This is the lower right-hand corner member of an underwater vehicle's welded frame. It runs 4176 mm between two end bulkheads. Measure from its front end and from the frame's outer bottom corner.

Ring frames weld to it at 542, 1522, 2502 and 3482 mm, and ten cross members along its inside. Side trusses screw to its outer side, 40 mm up, with M10 screws 30 and 120 mm inside each bay end; the outer bays end at -12 and 4188 mm. Hull blocks need M8 threads in the side, 35 mm up, at 188, 968, 1448, 2158, 2688, 3138 and 3888 mm. They also need them underneath, 40 mm in, at 68, 1188, 1468, 2638, 2968 and 4008 mm. An M12 ballast stud stands 40 mm in, at 138 mm.

When the vehicle is lifted the member carries 22 kN along its length and 340 N m of bending. Seawater; two a year.

Screws come from the side and from below, so the member needs two flat faces at a right angle. Sawn aluminium angle gives both, and 6061-T6 welds to the rest of the frame.

The legs are 70 mm, which puts the screw lines near their middle. They are 12 mm thick so that they can be tapped directly: an M10 screw gets 1.2 diameters of thread and the M12 stud one. No nuts have to be reached behind the frame.

Strength doesn't govern. With one M10 hole taken out, 22 kN on 1416 mm² is 15.5 MPa. Bending adds 340 N m / 12 630 mm³ = 26.9 MPa at the same hole. The total of 42 MPa is well below what 6061 keeps beside a weld, about 110 MPa.

There are 13 M8, 20 M10 and one M12 holes, all straight through. They are tapped after the frame is welded, so that weld distortion doesn't move them. Paint follows.

The part in FreeCAD (millimetres):

```python
"""Lower starboard stringer.

The origin is the hull's nose, on its axis: x runs to port, y aft, z up.
The member's front end lies at y = 512, and its outer bottom corner at x = -205, z = -330.
"""

import FreeCAD as App
import Part
from FreeCAD import Vector

NOSE_L = 500
STERN_Y = 4700
FRAME_X, FRAME_TOP, FRAME_LOW = 205, 320, -330
PLATE_T = 12
ANGLE_LEG = 70
INNER_LOW = FRAME_LOW + PLATE_T
FRAME_MID = (FRAME_TOP + FRAME_LOW) / 2
STRINGER_Y = (NOSE_L + PLATE_T, STERN_Y - PLATE_T)
RING_Y = [1054 + 980 * k for k in range(4)]
BAYS = (NOSE_L, *RING_Y, STERN_Y)
TRUSS_SCREW_IN = (30, 120)
TRUSS_SCREW_UP = 285
KEEL_Y = 650
KEEL_STUD_X = 165
BILGE_BOLTS = [(y, -295) for y in (700, 1480, 1960, 2670, 3200, 3650, 4400)]
BELLY_BOLTS = [(165, y) for y in (580, 1700, 1980, 3150, 3480, 4520)]
UP = Vector(0, 0, 1)
DOWN = Vector(0, 0, -1)
INWARD = Vector(1, 0, 0)


def on_side(points):
    return [(Vector(-FRAME_X, y, z), INWARD) for y, z in points]


BELLY_FEET = [(Vector(-x, y, FRAME_LOW), UP) for x, y in BELLY_BOLTS]
TRUSS_SCREWS = [(y, FRAME_MID - TRUSS_SCREW_UP) for front, back in zip(BAYS, BAYS[1:]) for step in TRUSS_SCREW_IN for y in (front + step, back - step)]
KEEL_FEET = [(Vector(-KEEL_STUD_X, KEEL_Y, INNER_LOW), DOWN)]
z = FRAME_LOW
holes = {8: BELLY_FEET + on_side(BILGE_BOLTS), 10: on_side(TRUSS_SCREWS), 12: KEEL_FEET}

x, leg, t = -FRAME_X, ANGLE_LEG, PLATE_T
corners = [(x, z), (x + leg, z), (x + leg, z + t), (x + t, z + t), (x + t, z + leg), (x, z + leg)]
points = [Vector(px, STRINGER_Y[0], pz) for px, pz in corners]
profile = Part.Face(Part.makePolygon(points + points[:1]))
angle = profile.extrude(Vector(0, STRINGER_Y[1] - STRINGER_Y[0], 0))
drills = [Part.makeCylinder(d / 2, t, point, direction) for d, places in holes.items() for point, direction in places]

result = angle.cut(drills)
Part.show(result)
```
